In a robot's wrist the belt is on one side and the reducer it drives is on the other. This shaft joins them. Positions are in mm from the wrist's centre, positive toward the belt.
- Ball bearing 12 x 32 x 10 at −95 to −85. It locates the shaft and takes thrust both ways.
- The reducer's input hub, bore 12, at −56 to −36. It pushes along the shaft either way.
- A second, hollow shaft turns round this one from 20 to 103.5. Its bore is 14, and a needle bearing without inner ring, for a 12 mm shaft, sits in it at 90–100. It slides over from the belt's end.
- Belt pulley, bore 12, at 106–126; a cover at 132.
- Both hubs take 4 x 4 x 16 keys.
- 10.5 N m at peak, 3,300 rpm, belt pull up to 600 N.

The hollow shaft must slide over from the belt's end, and its needles run directly on this one. Both point to a plain hard shaft, so I cut it from 12 mm ground and hardened shafting, 229 mm long.

Bearing, reducer hub and pulley each sit between a pair of circlips, in six grooves of 11.5 mm. The clips carry the hub's thrust into the shaft and from there into the ball bearing. Two keyways carry the torque.

The belt pulls 21 mm outside the needle bearing: 600 x 21 = 12.6 N m, which is 74 MPa in a 12 mm section. That moment bows the 185 mm between the bearings by about 0.13 mm. The hollow shaft leaves 1 mm all round, so the two don't touch.

The part in FreeCAD (millimetres):

```python
"""A5 input shaft."""

import FreeCAD as App
import Part
from FreeCAD import Vector

X, Z = Vector(1, 0, 0), Vector(0, 0, 1)

KEY = (4, 4, 16, 2.5, 1.8)
WAVE_OUT = 27
WAVE_HUB = (-22, -2)
OUTER_PULLEY = 106
PULLEY_WIDTH = 20
CHEEK_FACE = 85
SHAFT_CLIP = {12: (1, 11.5, 1.1)}  # DIN 471: thickness, groove, its width


def clip_seat(d, z, way, table=SHAFT_CLIP):
    """The groove of a circlip that bears on the face at z and lies on that side of it."""
    return (table[d][1], *sorted((z, z + way * table[d][2])))


A5_HUB = [WAVE_OUT - CHEEK_FACE - z for z in WAVE_HUB]
A5_CLIPS = [(-CHEEK_FACE - 10, -CHEEK_FACE), A5_HUB[::-1], (OUTER_PULLEY, OUTER_PULLEY + PULLEY_WIDTH)]  # on both sides of the locating bearing, the wave generator and the pulley


def cylinder(d, z0, z1):
    return Part.makeCylinder(d / 2, z1 - z0, Vector(0, 0, z0))


def groove(d, z0, z1):
    return cylinder(d + 8, z0, z1).cut(cylinder(d, z0, z1))


def keyway(d, z, key=KEY):
    x = d / 2 - key[3]
    r = key[0] / 2
    s = key[2] / 2 - r
    a, b = Vector(x, -r, z - s), Vector(x, -r, z + s)
    c, e = Vector(x, r, z + s), Vector(x, r, z - s)
    outline = Part.Wire([
        Part.LineSegment(a, b).toShape(),
        Part.Arc(b, Vector(x, 0, z + s + r), c).toShape(),
        Part.LineSegment(c, e).toShape(),
        Part.Arc(e, Vector(x, 0, z - s - r), a).toShape(),
    ])
    return Part.Face(outline).extrude(X * key[1])


d, edge = 12, 0.5
shaft = cylinder(d, A5_CLIPS[0][0] - 4, A5_CLIPS[-1][1] + 4)
shaft = shaft.makeChamfer(edge, [e for e in shaft.Edges if isinstance(e.Curve, Part.Circle)])
shaft.rotate(Vector(0, 0, 0), Z, 180)  # keeps the seam clear of the keyways

for faces in A5_CLIPS:
    for z, way in zip(faces, (-1, 1)):
        shaft = shaft.cut(groove(*clip_seat(d, z, way)))

for z in (A5_HUB[1] + 10, OUTER_PULLEY + 10):
    shaft = shaft.cut(keyway(d, z))

result = shaft
Part.show(result)
```
